A carrying handle is held in its lock by a hand-tightened knob at the end of its arm. It is loosened whenever the handle is folded, with gloved fingers and no tool.

Requirements, from the arm's end face:
- A fixed M6 stud stands 12 mm out of the face, which is 16 mm square.
- A disc spring, 12.5 × 6.2 × 0.7 mm, lies between face and knob. It is 1.0 mm high when free and gives 280 N at 0.9 mm.
- The knob must keep this spring centred and press on the arm only through it.
- The thread must not bottom on the stud first.
- Two per machine, 200 a year.

The spring's 280 N needs about 0.2 × 6 mm × 280 N = 0.34 N·m. On a 16 mm knob that is 21 N at thumb and finger, which a gloved hand can give. The same 16 mm keeps the knob flush with the arm.

It is turned from 6061-T6 bar, 19.5 mm long, with a straight knurl of 50 grooves 0.3 mm deep. Both ends have 1 mm chamfers.

The face has a recess 12.8 mm wide and 0.6 mm deep. It centres the 12.5 mm spring and leaves 0.3 mm between knob and arm when the spring is at 0.9 mm. Since the recess is shallower than the spring's 0.7 mm thickness, the knob's rim never reaches the arm.

The M6 thread is 13.5 mm deep and the stud enters 11.7 mm, so the spring always takes the load first. The hole is blind, which leaves the outer end closed. Anodising finishes it.

The model, in FreeCAD:

```python
"""Knob.

z = 0 is the face with the recess, 0.3 mm off the arm's end face when tightened; z runs away from the arm.
"""

import FreeCAD as App
import Part
from FreeCAD import Vector

DOWN = Vector(0, 0, -1)
PITCH = {3: 0.5, 4: 0.7, 5: 0.8, 6: 1, 8: 1.25}
KNOB_D, KNOB_L, KNOB_EDGE = 16, 19.5, 1
KNURL_TEETH, KNURL_DEPTH = 50, 0.3  # DIN 82 RAA, pitch 1
KNOB_THREAD = 13.5
KNOB_RECESS_D, KNOB_RECESS = 12.8, 0.6


def holes(shape, points, out, d, depth, pointed=False):
    """Holes into the face that looks along out; pointed ones end in the drill's cone."""
    for p in points:
        shape = shape.cut(Part.makeCylinder(d / 2, depth, p, out * -1))
        if pointed:
            shape = shape.cut(Part.makeCone(d / 2, 0, 0.3 * d, p - out * depth, out * -1))
    return shape


def tapped(shape, points, out, d, depth):
    """Blind threads, drilled three pitches deeper."""
    shape = holes(shape, points, out, d, depth)
    return holes(shape, points, out, d - PITCH[d], depth + 3 * PITCH[d], pointed=True)


knob = Part.makeCylinder(KNOB_D / 2, KNOB_L)
knob = knob.makeChamfer(KNOB_EDGE, [e for e in knob.Edges if isinstance(e.Curve, Part.Circle)])

r = KNOB_D / 2
profile = Part.makePolygon([
    Vector(r + KNURL_DEPTH, 0, 0),
    Vector(r, KNURL_DEPTH, 0),
    Vector(r - KNURL_DEPTH, 0, 0),
    Vector(r, -KNURL_DEPTH, 0),
    Vector(r + KNURL_DEPTH, 0, 0),
])
groove = Part.Face(profile).extrude(Vector(0, 0, KNOB_L))
knob = knob.cut([
    groove.rotated(Vector(0, 0, 0), Vector(0, 0, 1), i * 360 / KNURL_TEETH)
    for i in range(KNURL_TEETH)
])

knob = tapped(knob, [Vector(0, 0, 0)], DOWN, 6, KNOB_THREAD)
# A disc spring lies in its face, and keeps it tight when the arm rocks in its lock
knob = holes(knob, [Vector(0, 0, 0)], DOWN, KNOB_RECESS_D, KNOB_RECESS)

result = knob
Part.show(result)
```
